This propeller drives a 3-inch class quadcopter that flies in halls, so it should be quiet. It turns anticlockwise seen from above and blows downward.

- Thrust: 3.3 N at no more than 25,000 rpm, from a motor that gives 36 mN m at its peak.
- Shaft: 3 mm, standing 12 mm above the motor's seat. The seat is 8.8 mm across.
- An M3 flanged lock nut, 4.8 mm high, clamps it from above and needs full thread.
- Beside the blades, the nearest fixed part, a cord tied round a leg of the frame, stands 41 mm from the axis.
- Trainees hit things with it, and it is sold as a spare: 600 a year for new craft, and more for stock.

Quiet means slow tips, and slow tips need blade area. Eight blades on 76 mm should give the thrust at 25,000 rpm with the tips at 99 m/s; a thrust test must confirm it. The tips pass the nearest part at 3 mm.

Polycarbonate is tough enough for knocks, and spares in this number justify a mould. The blades are about 1.2 mm thick over their outer half, with a rounded trailing edge of 0.4 mm that the melt can still fill. At full speed each pulls 0.0003 kg × 0.023 m × 2618² = 47 N on some 6 mm² of root, or 8 MPa. A 0.6 mm fillet eases the corner there, but under the blade the hub's side buries up to 0.13 mm of its foot and meets it in a shallow crease, where a knock could start a crack.

The hub is 6 mm high, so the nut ends 1.2 mm below the shaft's tip. Eight cores from below thin its walls, since a solid hub would sink and cool slowly. Its side has 0.6 degrees of draft. Above the blades it narrows upward, which suits the mould's upper half. Under each blade the lower half forms the side, and there that taper would be an undercut of up to 4.8 mm × tan 0.6° = 0.05 mm, so those eight patches narrow downward, to 11.56 mm across. They stand up to 0.13 mm proud of the rest, with a step between one blade and the next, where the mould's halves meet. The model has that step upright, 3.1 mm tall, and the halves would scrape along it; before the mould is cut it must lean some 5 degrees, which takes 0.27 mm of the 0.8 mm free beside it. The 3 mm bore is reamed, to run true on the shaft.

The model, in CadQuery:

```python
"""Propeller CCW."""

import math
import cadquery as cq

SHAFT_D = 3
PROP_D, BLADES, HUB_D, HUB_H, HUB_DRAFT = 76, 8, 11.5, 6, 0.6
HUB_BORE, HUB_MOUTH = SHAFT_D, 3.6  # reamed: it pushes on the shaft without play
HUB_CORE_AT, HUB_CORE_D, HUB_CORE_H = 3.6, 1.7, 4.6  # cored from below
HUB_LOW_D, HUB_LOW_H = 11.56, 4.8  # under the blades the hub's side narrows downward to this, for the mould's lower half
HUB_SPLIT = [(-1.75, 1.7), (-0.55, 1.7), (1.6, 5), (-1.75, 5)]  # (ahead, height) round what the upper half forms above each blade; its slant lies inside the root
AEROFOIL = [(0, 0.36), (0.15, 1.3), (0.7, 1.3), (1, 0.66)]  # control points (along the chord, thickness), from trailing to leading edge
BLADE_TAIL, BLADE_NOSE, ROOT_FILLET = 0.15, 0.4, 0.6
BLADE = [(4.5, 1.2, 4.8, -0.7, 1.3, 1.6, 0), (10, 2.6, 4.95, -1.4, 1.2, 1.3, 0.2), (16, 4.5, 4.95, -1.8, 1.3, 1.15, 0.35),
         (24, 5.7, 4.9, -2.3, 1.6, 1.1, 0.35), (31, 5.5, 4.8, -3, 1.8, 1.1, 0.35), (38.5, 3.7, 4.4, -4, 2.1, 1.1, 0.25)]


def blade_curve(row, hand, side):
    """Control points across a blade, from trailing to leading edge: side 1 its back, -1 its face, 0 its middle."""
    x, y1, z1, y0, z0, thick, camber = row
    tail, chord = cq.Vector(x, hand * y0, z0), cq.Vector(0, hand * (y1 - y0), z1 - z0)
    across = cq.Vector(0, -hand * (z1 - z0), y1 - y0).normalized()
    return [tail + chord * along + across * (side * share * thick / 2 + 6 * camber * min(along, 1 - along)) for along, share in AEROFOIL]


def blade_section(row, hand):
    back, face = blade_curve(row, hand, 1), blade_curve(row, hand, -1)
    beyond = lambda end, inner, length: end + (end - inner).normalized() * (4 / 3 * length)
    nose = [back[3], beyond(back[3], back[2], BLADE_NOSE), beyond(face[3], face[2], BLADE_NOSE), face[3]]
    tail = [face[0], beyond(face[0], face[1], BLADE_TAIL), beyond(back[0], back[1], BLADE_TAIL), back[0]]
    return cq.Wire.assembleEdges([cq.Edge.makeBezier(points) for points in (back, nose, face[::-1], tail)])


def cone(bottom_r, top_r, height):
    return cq.Workplane(obj=cq.Solid.makeCone(bottom_r, top_r, height))


def around(part, radius=0, start=0):
    """One copy of the part for each blade."""
    return cq.Workplane().polarArray(radius, start, 360, BLADES).eachpoint(lambda loc: part.val().moved(loc))


hand = 1
slope = math.tan(math.radians(HUB_DRAFT))

blade = cq.Workplane(obj=cq.Solid.makeLoft([blade_section(row, hand) for row in BLADE])).intersect(
    cq.Workplane().circle(PROP_D / 2).extrude(HUB_H).rotate((0, 0, 0), (0, 0, 1), 180)
)
above_blade = (
    cq.Workplane("YZ", origin=(HUB_D / 2, 0, 0))
    .polyline([(hand * y, z) for y, z in HUB_SPLIT])
    .close()
    .extrude(0.75, both=True)
)
low_side = (
    cone(HUB_LOW_D / 2, HUB_LOW_D / 2 + HUB_LOW_H * slope, HUB_LOW_H)
    .rotate((0, 0, 0), (0, 0, 1), hand * 26)
    .cut(around(above_blade))
)

prop = (
    cone(HUB_D / 2, HUB_D / 2 - HUB_H * slope, HUB_H)
    .rotate((0, 0, 0), (0, 0, 1), hand * 26)  # its seam lies between two roots
    .union(around(blade))
)
roots = [e for wire in prop.faces("%CONE").val().innerWires() for e in wire.Edges()]
prop = prop.newObject(roots).fillet(ROOT_FILLET)
prop = prop.union(low_side)  # after the fillets, which need the plain cone
prop = prop.faces(">Z").workplane(origin=(0, 0, HUB_H)).cskHole(HUB_BORE, HUB_MOUTH, 90)

core = cone(HUB_CORE_D / 2, HUB_CORE_D / 2 - 0.08, HUB_CORE_H)
prop = prop.cut(around(core, HUB_CORE_AT, 180 / BLADES))
prop = prop.faces("|Z").filter(lambda f: abs(f.Center().z - HUB_CORE_H) < 0.1).edges().fillet(0.4)

result = prop
```
